On the right of a two-wheeled 150 g flipper robot, this piece slides under opponents as narrow as 60 mm, carries the robot's front on the floor and shields the wheel. Measured from mid-axle (x to the right, y rearward, z up; the floor is 12 mm below the axle, and the robot leans forward until this piece touches it), it fits the chassis's front face at y −28.5, where three dovetail slots, 6.4 mm at the mouth, 4.2 mm deep, with 60° flanks, open upward from floors at z −7, at x 32, 54 and 77; the lid's tongue reaches 1.2 mm over that face from x 27 to 60, just above z 2.4; the 24 mm tyre turns between x 96.5 and 110.5; and the lifting scoop passes at x 22, with its teeth at y −70. It takes 2 N upward at its foremost point and falls from 300 mm, may weigh 16 g, and 200 are needed a year.

With the foremost support ahead of the scoop's teeth, a lifted opponent can't tip the robot. The outer prong therefore ends at y −104.8, 35 mm beyond them. The inner prong starts at x 25, 3 mm clear of the scoop. With its opposite number it leaves a 50 mm gap, too narrow for a 60 mm opponent. It ends earlier and droops 0.9 mm to meet the floor too. Both tips are 0.6 mm thick.

Sintered nylon 12, printed flat, puts the layers along the prongs. At the outer prong's root, 2 N x 63 mm on about 25 mm³ gives 5 MPa. A fall square on that tip will still bend it.

Three tenons drop into the slots. A rib on each flank crushes by 0.1 mm and draws the land round the tenon against the chassis, so the fork can't rock. A groove takes the lid's tongue. Pockets from below lighten wall, guard and inner prong, with a 3 mm web left behind each tenon.

The model, in build123d:

```python
"""Right fork. x and y from mid-axle; z up from the underside of wall and guard, 7 mm below the axle."""

import math
from functools import cache
from build123d import *

WIDTH = 240
FIT = 0.2  # play of one printed piece in another, a side
LOW = (Align.CENTER, Align.CENTER, Align.MIN)
HIGH = (Align.CENTER, Align.CENTER, Align.MAX)
DECK = 9.4  # top of chassis and guards, underside of the lid
LID_TOP = 13.2
AXLE_Z, TYRE_D = 7, 24
WALL, RIB_T = 1.4, 1.2  # outer and inner walls
FRONT = -28.5
REAR = 10
END_X = 95
REAR_CROWN = [(0, 12.6), (4, 12.1), (9, 10.7), (17, 9.4), (25, 11.6)]
REAR_PEAKS = [25, 40, 55.5]
PEAK_Y, VALLEY_Y = 11.6, 9.5
REAR_FLAT = (62, 82)
REAR_EAR = [(87, 10.5), (90.5, 12), (92.7, 12.9), (END_X, 10.6)]
END_WAIST = [(END_X, -9.5), (95.9, -13), (98.4, -16.3)]
FRONT_EAR = [(99.3, -18.8), (98.2, -21.9), (93.3, -26), (85.5, FRONT)]
TONGUE_X, TONGUE_L, TONGUE_T = (27, 60), 1.2, 0.6  # hooks the lid's front edge into each fork
FORK_IN = 25  # inner end of wall and inner prong
FORK_BACK = FRONT - FIT
WALL_FOOT, WALL_WAIST = -41.4, (-36.6, 11.6)
WAIST_R = 11
LIP_Y, LIP_Z, LIP_T = -40.5, 20.4, 2
WALL_SHOULDER, WALL_HOLLOW = -31, (-35.4, 15.6)
RAMP_X, RAMP_R = 96.3, 14.5  # where the wall sweeps down to the guard
SLIT_X, SLIT_PITCH, SLITS = 43.6, 3, 9
SLIT_W, SLIT_END, SLIT_CORNER, RIB_R = 0.8, -36, 0.2, 0.8
WALL_POCKETS_END, WALL_WEB = 85.5, 3  # pockets from below, with a web behind each tenon
HORN_SLIT_X, HORN_SLIT_W, HORN_SLIT_Z = 30.4, 1, 5.4
GUARD_TIP = [(113.2, 14.4), (117.2, 11.6)]
GUARD_PEAKS = [(WIDTH / 2, 7.2), (119.7, -3.3), (117.5, -15.7), (112.1, -22.6), (105.9, -28.3), (97.5, -33.5), (87.8, -41)]
SCALLOP_DEPTHS, PEAK_R = [2.2, 1.9, 1.3, 1.3, 1.8, 1.5], 0.6
GUARD_INSIDE = [(112.4, -5), (109.3, -15.1), (100, -18.6)]
GUARD_POCKETS = [(89.7, -32.6, 5.4), (95.6, -29.2, 4.4), (103.1, -23.2, 6.4), (109.1, -19.8, 4.2), (113.8, -14.1, 3.2), (115.7, -3.2, 3.6), (116.2, 7.6, 3.4)]  # from below: x, y, diameter
EDGE_T, SIDE_T = 0.6, 0.4  # thickness left at the tips and along the sides
PRONG_TIP = -104.8
OUTER_PRONG = [(-35, 69.6, 82.7, 74.6, 7), (PRONG_TIP, 67.7, 76.8, 71.7, 3.4)]
RIDGE_R = 1
OUTER_APEX, OUTER_CORNER = (72.2, -92.8, 3.6), [(76.8, -101.4), (73, PRONG_TIP)]
PITCH = math.degrees(math.asin(TYRE_D / 2 / math.hypot(PRONG_TIP, AXLE_Z)) - math.atan(AXLE_Z / -PRONG_TIP))
INNER_TIP, DROOP_Y = -85.4, -48
INNER_SOLE = (PRONG_TIP - INNER_TIP) * math.tan(math.radians(PITCH))
INNER_PRONG = [(-35, FORK_IN, 41.9, 35.8, 5), (DROOP_Y, FORK_IN, 41.9, 36.1, 4.5)]
INNER_END = (41.2, 37, 3.1)  # outer side, top and height at the tip
INNER_RAMP = (-66, 3.8)
INNER_CORNER = [(41.2, -77.3, -0.1), (37.8, INNER_TIP, INNER_SOLE + EDGE_T), (38.4, -75.5, 1.9)]
INNER_POCKET, INNER_POCKET_AT, INNER_POCKET_Z = (8, 22), (31.5, -53), 2.2  # from below
SPLIT_X, SPLIT_W, SPLIT_END = 31.4, 0.9, -71.3
ROOT_R, TIP_R = 4, 1.2
DOVETAILS = [32, 54, 77]
DOVE_NECK, DOVE_LAND, DOVE_DEPTH, DOVE_FLANK = 6, 0.4, 4, 60
DOVE_TOP = DECK - FIT
DOVE_BEARING = 13  # length of the land round each tenon, which bears on the chassis
DOVE_RIB, DOVE_BITE = 0.6, 0.1  # a crush rib on each flank draws that land tight: radius, interference


def span(x0, x1, y0, y1, z0, z1):
    """A block between these faces."""
    return Solid.make_box(abs(x1 - x0), abs(y1 - y0), abs(z1 - z0), Plane((min(x0, x1), min(y0, y1), min(z0, z1))))


def facet(a, b, c):
    """The plane through three points, facing up."""
    normal = (Vector(b) - Vector(a)).cross(Vector(c) - Vector(a))
    return Plane(a, z_dir=normal if normal.Z > 0 else -normal)


@cache
def body_plan():
    """Outline of chassis and lid: scalloped rear, waisted ends, an ear for each corner screw."""
    with BuildSketch() as plan:
        with BuildLine():
            Spline(*REAR_CROWN, tangents=[(1, 0), (1, 0.55)])
            for a, b in zip(REAR_PEAKS, REAR_PEAKS[1:]):
                ThreePointArc((a, PEAK_Y), ((a + b) / 2, VALLEY_Y), (b, PEAK_Y))
            TangentArc((REAR_FLAT[0], REAR), (REAR_PEAKS[-1], PEAK_Y), tangent=(-1, 0))
            Line((REAR_FLAT[0], REAR), (REAR_FLAT[1], REAR))
            Spline((REAR_FLAT[1], REAR), *REAR_EAR, tangents=[(1, 0), (0, -1)])
            Line(REAR_EAR[-1], END_WAIST[0])
            Spline(*END_WAIST, FRONT_EAR[0], tangents=[(0, -1), (0, -1)])
            Spline(*FRONT_EAR, tangents=[(0, -1), (-1, -0.12)])
            Polyline(FRONT_EAR[-1], (0, FRONT), REAR_CROWN[0])
        make_face()
        mirror(about=Plane.YZ)
    return plan.sketch


def dovetails(play):
    """The three tenons of the right fork, or with play their slots."""
    flare = 1 / math.tan(math.radians(DOVE_FLANK))
    neck, depth = DOVE_NECK / 2 + play, DOVE_DEPTH + play
    half = [(neck, -1), (neck, DOVE_LAND), (neck + (depth - DOVE_LAND) * flare, depth)]
    with BuildSketch() as tails:
        with Locations(*[(x, FRONT) for x in DOVETAILS]):
            Polygon(*half, *[(-x, y) for x, y in reversed(half)], align=None)
        fillet(tails.vertices().group_by(Axis.Y)[-1], 0.5)
    return tails.sketch


def crush_ribs():
    """Axes of the ribs, one in the middle of each flank of each tenon."""
    flank = math.radians(DOVE_FLANK)
    rise = (DOVE_DEPTH - DOVE_LAND) / 2
    slot = Vector(DOVE_NECK / 2 + FIT + rise / math.tan(flank), DOVE_LAND + rise)
    rib = slot + Vector(math.sin(flank), -math.cos(flank)) * (DOVE_BITE - DOVE_RIB)
    return [(x + s * rib.X, FRONT + rib.Y) for x in DOVETAILS for s in (-1, 1)]


def tongue(play=0):
    """The lid's right tongue, or with play its groove; the bevel on top hooks under the fork."""
    tip, sole = FRONT - TONGUE_L, DECK + FIT
    with BuildPart() as bar:
        with BuildSketch(Plane.YZ.offset(TONGUE_X[0] - 2 * play)):
            Polygon((FRONT, sole - 2 * play), (FRONT, sole + TONGUE_T + TONGUE_L), (tip - play, sole + TONGUE_T - play), (tip - play, sole - 2 * play), align=None)
        extrude(amount=TONGUE_X[1] - TONGUE_X[0] + 4 * play)
    return bar.part


def tip_plan(inner, side, nose):
    """Plan that blunts a prong's tip: from its inner corner to the nose, and back past the side."""
    past = Vector(nose[:2]) + (Vector(side[:2]) - Vector(nose[:2])) * 4
    with BuildSketch() as plan:
        Polygon((inner, nose[1]), nose[:2], (past.X, past.Y), (past.X, FRONT), (inner - 8, FRONT), align=None)
        fillet(plan.vertices().group_by(Axis.Y)[0], TIP_R)
    return plan.sketch


def outer_prong():
    side, nose = [(*p, EDGE_T) for p in OUTER_CORNER]
    with BuildPart() as tine:
        for y, x0, x1, ridge, high in OUTER_PRONG:
            with BuildSketch(Plane.XZ.offset(-y)) as section:
                Polygon((x0, 0), (x1, 0), (ridge, high), align=None)
                fillet(section.vertices().sort_by(Axis.Y)[-1], RIDGE_R)
        loft(ruled=True)
        split(bisect_by=facet(OUTER_APEX, nose, (0, PRONG_TIP, EDGE_T)), keep=Keep.BOTTOM)  # ramp
        split(bisect_by=facet(OUTER_APEX, side, nose), keep=Keep.BOTTOM)  # facet on the outer corner
        extrude(tip_plan(OUTER_PRONG[1][1] + 0.6, side, nose), DECK, mode=Mode.INTERSECT)
    return tine.part


def inner_root():
    with BuildPart() as root:
        for y, x0, x1, shoulder, high in INNER_PRONG:
            with BuildSketch(Plane.XZ.offset(-y)):
                Polygon((x0, 0), (x1, 0), (shoulder, high), (x0, high), align=None)
        loft(ruled=True)
    return root.part


def inner_prong(root):
    """From the end face of its root down to the floor."""
    side, nose, _ = INNER_CORNER
    outside, shoulder, high = INNER_END
    with BuildPart() as tine:
        with BuildSketch(Plane.XZ.offset(-INNER_TIP), mode=Mode.PRIVATE) as end:
            Polygon((FORK_IN, INNER_SOLE), (outside, INNER_SOLE), (outside, INNER_SOLE + SIDE_T), (shoulder, high), (FORK_IN, high), align=None)
        loft([root, end.sketch.face()], ruled=True)
        split(bisect_by=facet((0, *INNER_RAMP), (1, *INNER_RAMP), nose), keep=Keep.BOTTOM)  # ramp
        split(bisect_by=facet(*INNER_CORNER), keep=Keep.BOTTOM)  # facet on the outer corner
        extrude(tip_plan(FORK_IN + 0.3, side, nose), DECK, both=True, mode=Mode.INTERSECT)
        with BuildSketch():  # split tip
            with Locations((SPLIT_X, INNER_TIP)):
                SlotOverall(2 * (SPLIT_END - INNER_TIP), SPLIT_W, rotation=90)
        extrude(amount=DECK, both=True, mode=Mode.SUBTRACT)
    return tine.part


def wall_face(past=0):
    """The wall's hollow front, from foot to lip, as (y, z); past: run on beyond both."""
    foot, waist, lip = Vector(WALL_FOOT, 0), Vector(WALL_WAIST), Vector(LIP_Y, LIP_Z)
    with BuildLine() as line:
        FilletPolyline(foot + (foot - waist).normalized() * past, waist, lip + (lip - waist).normalized() * past, radius=WAIST_R)
    return line.line


def slit(width, bottom):
    """Cutter for one slit in the wall at x = 0, which rounds the edges beside it."""
    path = Plane.YZ * Wire(wall_face(4).edges())
    mouth, throat = (width / 2 + RIB_R, 0.1), (width / 2, 0.1 - RIB_R)
    with BuildPart() as cutter:
        with BuildSketch(Plane(path @ 0, x_dir=(-1, 0, 0), z_dir=path % 0)):
            with BuildLine():
                RadiusArc(mouth, throat, -RIB_R)
                Polyline(mouth, (mouth[0], ROOT_R), (0, ROOT_R), (0, -WAIST_R), (width / 2, -WAIST_R), throat)
            make_face()
            mirror(about=Plane.YZ)
        sweep(path=path)
        with BuildSketch(Plane.XY.offset(bottom)) as reach:  # its end has chamfered corners
            add(patch(-SLIT_PITCH, SLIT_PITCH, PRONG_TIP, SLIT_END))
            chamfer(reach.vertices().group_by(Axis.Y)[-1], SLIT_PITCH - width / 2 + SLIT_CORNER)
        extrude(amount=2 * LIP_Z, mode=Mode.INTERSECT)
    return cutter.part


@cache
def make_right_fork():
    with BuildPart() as fork:
        with BuildSketch(Plane.YZ.offset(FORK_IN)):  # front wall with its lip
            with BuildLine():
                add(wall_face())
                Line((LIP_Y, LIP_Z), (LIP_Y + LIP_T, LIP_Z))
                ThreePointArc((LIP_Y + LIP_T, LIP_Z), WALL_HOLLOW, (WALL_SHOULDER, LID_TOP))
                Polyline((WALL_SHOULDER, LID_TOP), (FORK_BACK, LID_TOP), (FORK_BACK, 0), (WALL_FOOT, 0))
            make_face()
        extrude(amount=WIDTH / 2 - FORK_IN)
        add([outer_prong(), inner_root()])
        roots = [e for e in fork.edges(Select.NEW) if e.center().Z > 0.01 and e.center().X > FORK_IN + 1 and e.center().Y < WALL_WAIST[0]]
        fillet(roots, ROOT_R)
        split(bisect_by=Plane.XY.offset(SIDE_T))  # upright land round the foot
        extrude(fork.faces().sort_by(Axis.Z)[0], SIDE_T)
        add(span(FRONT_EAR[-1][0], WIDTH / 2, FORK_BACK, GUARD_TIP[0][1], 0, DECK))  # wheel guard
        with BuildSketch(Plane.XZ):  # the wall sweeps down to the guard
            with Locations((RAMP_X, DECK + RAMP_R)):
                Circle(RAMP_R)
                Rectangle(WIDTH, 2 * RAMP_R, align=(Align.MIN, Align.CENTER))
        extrude(amount=-PRONG_TIP, mode=Mode.SUBTRACT)
        with BuildSketch() as plan:  # scallops outside, wheel opening inside
            with BuildLine():
                ThreePointArc(*GUARD_TIP, GUARD_PEAKS[0])
                for a, b, depth in zip(GUARD_PEAKS, GUARD_PEAKS[1:], SCALLOP_DEPTHS):
                    SagittaArc(a, b, -depth)
                Polyline(GUARD_PEAKS[-1], (OUTER_PRONG[0][2], 2 * PRONG_TIP), (0, 2 * PRONG_TIP), (0, GUARD_INSIDE[-1][1]), GUARD_INSIDE[-1])
                ThreePointArc(*GUARD_INSIDE)
                Line(GUARD_INSIDE[0], GUARD_TIP[0])
            make_face()
            fillet([v for v in plan.vertices() if any(math.dist((v.X, v.Y), p) < 0.01 for p in GUARD_PEAKS[1:-1])], PEAK_R)
            fillet(plan.vertices().group_by(Axis.Y)[-1], PEAK_R)
            add(offset(body_plan(), FIT, mode=Mode.PRIVATE), mode=Mode.SUBTRACT)
        extrude(amount=LIP_Z, mode=Mode.INTERSECT)
        with Locations(*[(SLIT_X + k * SLIT_PITCH, 0) for k in range(SLITS)]):
            add(slit(SLIT_W, -1), mode=Mode.SUBTRACT)
        with Locations((HORN_SLIT_X, 0)):
            add(slit(HORN_SLIT_W, HORN_SLIT_Z), mode=Mode.SUBTRACT)
        add(inner_prong(fork.faces().filter_by(Plane.XZ).filter_by_position(Axis.Y, DROOP_Y - FIT, DROOP_Y + FIT)[0]))
        with BuildSketch(Plane.XY.offset(INNER_POCKET_Z)):  # pocket under the inner prong
            with Locations(INNER_POCKET_AT):
                SlotOverall(INNER_POCKET[1], INNER_POCKET[0], rotation=90)
        extrude(amount=-DECK, mode=Mode.SUBTRACT)
        with BuildSketch():  # tenons, each on its land
            add(dovetails(0))
            add([patch(x - DOVE_BEARING / 2, x + DOVE_BEARING / 2, FORK_BACK, FRONT) for x in DOVETAILS])
        extrude(amount=DOVE_TOP)
        with Locations(*crush_ribs()):  # their lower ends lead in
            Cone(DOVE_RIB / 3, DOVE_RIB, 2 * DOVE_RIB, align=LOW)
            with Locations((0, 0, DOVE_TOP)):
                Cylinder(DOVE_RIB, DOVE_TOP - 2 * DOVE_RIB, align=HIGH)
        add(tongue(FIT), mode=Mode.SUBTRACT)
        back, front, roof = FORK_BACK - RIB_T, SLIT_END + RIB_T, LID_TOP - RIB_T
        ends = [FORK_IN + RIB_T, *[x + s * WALL_WEB / 2 for x in DOVETAILS for s in (-1, 1)], WALL_POCKETS_END]
        for x0, x1 in zip(ends[::2], ends[1::2]):  # pockets in the wall, drawn in behind the groove
            with BuildSketch(Plane.YZ.offset(x0)):
                Polygon((back, 0), (back, DOVE_TOP - 2 * RIB_T), (back - TONGUE_L, DOVE_TOP - RIB_T), (back - TONGUE_L, roof), (front, roof), (front, 0), align=None)
            extrude(amount=x1 - x0, mode=Mode.SUBTRACT)
        for x, y, across in GUARD_POCKETS:
            with Locations((x, y)):
                Cylinder(across / 2, DECK - WALL, align=LOW, mode=Mode.SUBTRACT)
    return fork.part


def patch(x0, x1, y0, y1):
    """A rectangle between these sides."""
    return Face(Wire.make_polygon([(min(x0, x1), min(y0, y1)), (max(x0, x1), min(y0, y1)), (max(x0, x1), max(y0, y1)), (min(x0, x1), max(y0, y1))]))


result = make_right_fork()
```
